Guests read a delivery robot's state from a band of light above its door. This part is the window of that band and holds the light source.

Datum: the robot's vertical axis, on the top face of the frame's top plate.

- The gap to fill is 16.4 mm high and 320 mm wide, between the body's shoulders.
- The body's outline here is a softly squared oval, 200 mm to the side and 210 to the front (quarter Bezier poles 1,0; 1,0.77; 0.77,1; 0,1). The window should follow it.
- The top plate has M3 threads 152 mm ahead at ±60 mm, and 163 mm ahead in the middle.
- Light source: a flexible, side-bending LED strip, 8 × 8 × 310 mm, 3 W, with a self-adhesive back. Single LEDs should not show.
- Luggage knocks against it, and it is wiped with a damp cloth.
- 1,200 a year.

The window has to scatter light and take knocks from luggage, so it is opal polycarbonate. Its curved, tapering section calls for moulding.

The section is an L. The upright leg is the window, 16.2 mm high, and it follows the body's oval at its foot. It leans in by 1.5 mm toward the top, which is its draft. Its thickness falls from about 3.3 mm above the flange to about 1.8 at the top. The lying leg is a 3 mm flange that reaches 62 mm inward in the middle, and up to about 68 mm toward the sides, over the top plate. It has three 3.4 mm holes for the M3 screws and gives the LED strip a flat bed.

A strip stuck 10 mm behind the outline has more than 6 mm of air before the window, which helps to blend the single LEDs. Whether that is enough must be seen on a lit sample.

The part is 319.2 mm wide at its foot, 0.4 mm short of each shoulder there, and ends 0.2 mm below the cover above.

The part in build123d (millimetres):

```python
"""Diffuser. The origin lies on the floor, on the robot's axis, 879.63 below the brief's datum; the front is -y."""

from build123d import *

CLEAR = {3: 3.4, 4: 4.5, 5: 5.5, 6: 6.6}
THICK = 4.76
PLATE_T = 6.35
WALL = 3
SEAM = 0.4


def pair(x, y):
    return [(-x, y), (x, y)]


CASTER_H = 85
PILLAR_L = 146
POST_L = 61
UPRIGHT_L = 567
PLATE_LOW = CASTER_H
PLATE_TOP = PLATE_LOW + PLATE_T
DECK_LOW = PLATE_TOP + PILLAR_L
DECK_TOP = DECK_LOW + THICK
FLOOR_LOW = DECK_TOP + POST_L
FLOOR_TOP = FLOOR_LOW + THICK
ROOF_LOW = FLOOR_TOP + UPRIGHT_L
ROOF_TOP = ROOF_LOW + THICK
BODY_FULL = 0.77
BODY_HEAD = (200, 210)
LIGHT_FLANGE = 62
NOTCH_HEAD = 160
NOTCH_BACK = -110
LIGHT_TOP = 896
LIGHT_SCREWS = pair(60, -152) + [(0, -163)]


def oval(size, fullness, z=0.0, inset=0.0, slope=0.0, y=0.0):
    """A softly squared oval of four Bezier quarters, level or sloping along y."""
    a, b = size[0] - inset, size[1] - inset
    poles, quarters = [(1, 0), (1, fullness), (fullness, 1), (0, 1)], []
    for _ in range(4):
        quarters.append(Edge.make_bezier(*[Vector(a * u, y + b * v, z + slope * (y + b * v)) for u, v in poles]))
        poles = [(-v, u) for u, v in poles]
    return Wire(quarters)


def skin(*runs):
    """One solid through runs of ovals: smooth within a run, straight if the run has only two."""
    faces = [face for run in runs for face in Shell.make_loft(run, len(run) == 2).faces()]
    return Solid(Shell([Face(runs[0][0]), *faces, Face(runs[-1][-1])])).fix()


top = LIGHT_TOP - 0.2
with BuildPart() as diffuser:
    add(skin([oval(BODY_HEAD, BODY_FULL, ROOF_TOP), oval(BODY_HEAD, BODY_FULL, top, 1.5)]))
    add(skin([oval(BODY_HEAD, BODY_FULL, ROOF_TOP + WALL, 3.6), oval(BODY_HEAD, BODY_FULL, top + 1, 3.3)]), mode=Mode.SUBTRACT)
    extrude(Face(oval(BODY_HEAD, BODY_FULL, ROOF_TOP - 1, LIGHT_FLANGE)), WALL + 2, (0, 0, 1), mode=Mode.SUBTRACT)
    with BuildSketch(Plane((0, NOTCH_BACK - 20, ROOF_TOP - 1))):
        Rectangle(2 * (NOTCH_HEAD - SEAM), BODY_HEAD[1], align=(Align.CENTER, Align.MAX))
    extrude(amount=20, taper=1, mode=Mode.INTERSECT)
    with Locations(*[(x, y, ROOF_TOP) for x, y in LIGHT_SCREWS]):
        Cylinder(CLEAR[3] / 2, 3 * WALL, mode=Mode.SUBTRACT)

result = diffuser.part
```
